- Holds a drain hose against the outside of a rover's hull, so that brush can't pull it away.
- The hose is 10 mm across and runs straight down, its axis 11 mm off the wall. It is threaded in from its end.
- The wall is flat, upright, 4 mm aluminium 5052.
- Two guides hold the hose, 270 mm apart in height.
- Load: a tug by hand or by a branch. Rain, mud and spilt petrol.
- 20 a year.

A closed eye can't let the hose slip out, and the hose goes in from its end, so no clip is needed. I cut a small tongue from 6 mm plate of 5052, which welds to the wall and isn't harmed by petrol.

It is 40 mm wide along the wall, for a weld long enough to take a tug, and stands 22 mm out. The 10.5 mm hole sits in the middle of that depth, on the hose's axis, with 5.75 mm of metal on the outside. Both outer corners are rounded to 11 mm, so a branch slides off. The part is a single laser cut with no fold.

The model, in OpenSCAD:

```openscad
// Hose guide.

$fn = 96;

PLATE_T = 6;
HULL_Y = 250;
DRAIN_STUB = [10, 1.5, 15];
HOSE_AT = [616, 261];
HOSE_GUIDE_W = 40;

eps = 0.01;

module hose_guide() {
    out = HOSE_AT[1] - HULL_Y;
    difference() {
        linear_extrude(PLATE_T)
            hull() {
                translate([-HOSE_GUIDE_W / 2, -out])
                    square([HOSE_GUIDE_W, out]);
                for (side = [-1, 1])
                    translate([side * (HOSE_GUIDE_W / 2 - out), 0])
                        circle(r = out);
            }
        translate([0, 0, -eps])
            cylinder(d = DRAIN_STUB[0] + 0.5, h = PLATE_T + 2 * eps);
    }
}

hose_guide();
```
